Cover the belt drive at the end of a linear module, so that neither fingers nor a 1 mm wire can reach it. It comes off for belt work, perhaps once a year.

Datum is the screw axis, y toward the motor, z up. Depth is measured backward from the front face of the plate that carries the drive. The plate is 8 mm thick, 133 × 56.5 mm, centred at y 42.75, z 0. It has 3.4 mm holes, counterbored from the front, at (−15, 21), (15, 21), (40, 21) and (40, −21). Pulleys turn about y 0 and y 81; the belt runs at 15.1 mm radius and the motor pulley's flanges at 16 mm. The deepest moving part lies at 34.1 mm.

It carries no load but knocks in handling, indoors. 1,000 a year.

A deep, light box that only keeps fingers and dust out suits ABS, and 1,000 a year pays for a simple mould. It parts at the rim, and all walls have 0.5° of draft.

The walls are 1.5 mm. The box is 136.5 × 60 mm and slips over the plate's edge with about 0.2 mm all round, so the joint is an overlap. At 36.5 mm deep its floor clears the pulley by 0.9 mm. The outer edges have a 2 mm radius.

Four 7 mm bosses rise 27 mm from the floor and stand on the plate's back. They are cored over their full length, from 4 mm at the mouth to 3.5 mm at the floor, which takes M3 brass inserts that survive repeated removal. The boss nearest the belt clears it by about 2 mm. Ribs 1.2 mm thick and 10 mm high tie the bosses' feet to the walls against knocks. Where they meet the 1.5 mm floor, the bosses' walls are 2 mm thick and the ribs 1.4 mm, so shallow sink marks will show outside. On a belt cover they do no harm.

The part in build123d (millimetres):

```python
"""Belt cover."""

import math
from build123d import *

MOTOR_Y = 81
DRAFT = 0.5  # on mouldings
BODY_W = 51
BOX_H, BOX_DEPTH, BOX_R, BOX_WALL = 60, 36.5, 2, 1.5
BOX_Y0, BOX_Y1 = -BODY_W / 2, MOTOR_Y + BOX_H / 2
BOX_SCREWS = [(-15, 21), (15, 21), (40, 21), (40, -21)]  # (y, z) from the screw's axis
BOSS_D = 7
INSERT_D = 4
BOSS_RIB_T, BOSS_RIB_H = 1.2, 10
PLATE_T = 8


def belt_box(inset):
    """The belt cover's outside, or what lies further in by inset."""
    with BuildPart() as box:
        with BuildSketch(Plane.YZ):
            with Locations(((BOX_Y0 + BOX_Y1) / 2, 0)):
                Rectangle(BOX_Y1 - BOX_Y0 - 2 * inset, BOX_H - 2 * inset)
        extrude(amount=inset - BOX_DEPTH, taper=DRAFT)
        fillet(box.edges().filter_by_position(Axis.X, -BOX_DEPTH - 1, -1), max(BOX_R - inset, 0.8))
    return box.part


boss_l = BOX_DEPTH - BOX_WALL - PLATE_T
with BuildPart() as cover:
    add(belt_box(0))
    add(belt_box(BOX_WALL), mode=Mode.SUBTRACT)
    with BuildSketch(Plane.YZ.offset(-PLATE_T)):  # bosses that stand on the motor plate
        with Locations(BOX_SCREWS):
            Circle(BOSS_D / 2)
    extrude(amount=-boss_l, taper=-DRAFT)
    with BuildSketch(Plane.YZ.offset(BOX_WALL + BOSS_RIB_H - BOX_DEPTH)):  # ribs tie their feet to the walls
        for y, z in BOX_SCREWS:
            with Locations((y, (z + math.copysign(BOX_H / 2 - BOX_WALL / 2, z)) / 2)):
                Rectangle(BOSS_RIB_T, BOX_H / 2 - BOX_WALL / 2 - abs(z))
    extrude(amount=-BOSS_RIB_H, taper=-DRAFT)
    with BuildSketch(Plane.YZ.offset(-PLATE_T)):  # cored for M3 heat-set inserts
        with Locations(BOX_SCREWS):
            Circle(INSERT_D / 2)
    extrude(amount=-boss_l, taper=DRAFT, mode=Mode.SUBTRACT)

result = cover.part
```
